Once a stator slot is full of wire, something must close its mouth so that no wire can reach the rotor or touch the tooth tips.

- The slot's mouth is 2.5 mm wide. Behind it, from 32 mm radius outward, the slot is 6.0 mm wide and grows by 0.35 mm per mm of radius.
- Film along both teeth, with its play, takes 0.3 mm from each side and begins at 32.4 mm radius. The wedge must overlap it by 4 mm.
- The stack is 125 mm long; wires run straight for 3 mm beyond each end.
- It is pushed in lengthwise in the stroke that draws the coils in.
- 155 °C, pulsed supply from a 600 V link, then resin.
- 90,000 a year.

A flat strip would close the mouth but leave a gap along each edge, where a wire could touch a tooth tip. So the wedge is a shallow channel with its back to the mouth. Its legs run down inside the slot's film to 36.4 mm radius, which gives the 4 mm of overlap.

The back is 5.4 mm wide against a mouth of 2.5, so it rests under both tooth tips and cannot come out toward the rotor. It is cut from PPSU film, which bears 155 °C, and folded hot.

The film is 0.35 mm thick, as it must bridge the open mouth and take a push from its end. Outer folds of 0.75 mm radius suit that thickness. The length of 131 mm covers the wires' straight part at both ends.

CAD program (FreeCAD, mm):

```python
"""Slot wedge."""

from math import cos, radians, tan
import FreeCAD as App
import Part
from FreeCAD import Vector

STACK_L = 125
SLOTS = 18
TOOTH_W = 5.2
SLOT_TOP = 32
TIP_R = 0.4
SLOT_ANGLE = 360 / SLOTS
LINER_T, LINER_PLAY, LINER_OUT = 0.25, 0.05, 3  # resin fills the play
WEDGE_T, WEDGE_R, WEDGE_LAP = 0.35, 0.75, 4  # a channel under the tooth tips, whose legs lap the liner


def slot_half_width(x, inset=0.0):
    half = radians(SLOT_ANGLE / 2)
    return x * tan(half) - (TOOTH_W / 2 + inset) / cos(half)


def wedge_section(z):
    outer = LINER_PLAY + LINER_T
    inner = outer + WEDGE_T
    top = SLOT_TOP + WEDGE_T
    end = SLOT_TOP + TIP_R + WEDGE_LAP
    points = [
        Vector(end, -slot_half_width(end, outer), z),
        Vector(SLOT_TOP, -slot_half_width(SLOT_TOP, outer), z),
        Vector(SLOT_TOP, slot_half_width(SLOT_TOP, outer), z),
        Vector(end, slot_half_width(end, outer), z),
        Vector(end, slot_half_width(end, inner), z),
        Vector(top, slot_half_width(top, inner), z),
        Vector(top, -slot_half_width(top, inner), z),
        Vector(end, -slot_half_width(end, inner), z),
    ]
    return Part.Face(Part.makePolygon(points + points[:1]))


def long_edges(shape, x):
    """The edges along the stack at the given x."""
    return [e for e in shape.Edges
            if abs(e.CenterOfMass.x - x) < 1e-4 and abs(e.CenterOfMass.z) < 1e-4]


half_length = STACK_L / 2 + LINER_OUT
wedge = wedge_section(-half_length).extrude(Vector(0, 0, 2 * half_length))
wedge = wedge.makeFillet(WEDGE_R, long_edges(wedge, SLOT_TOP))
wedge = wedge.makeFillet(WEDGE_R - WEDGE_T, long_edges(wedge, SLOT_TOP + WEDGE_T))

result = wedge
Part.show(result)
```
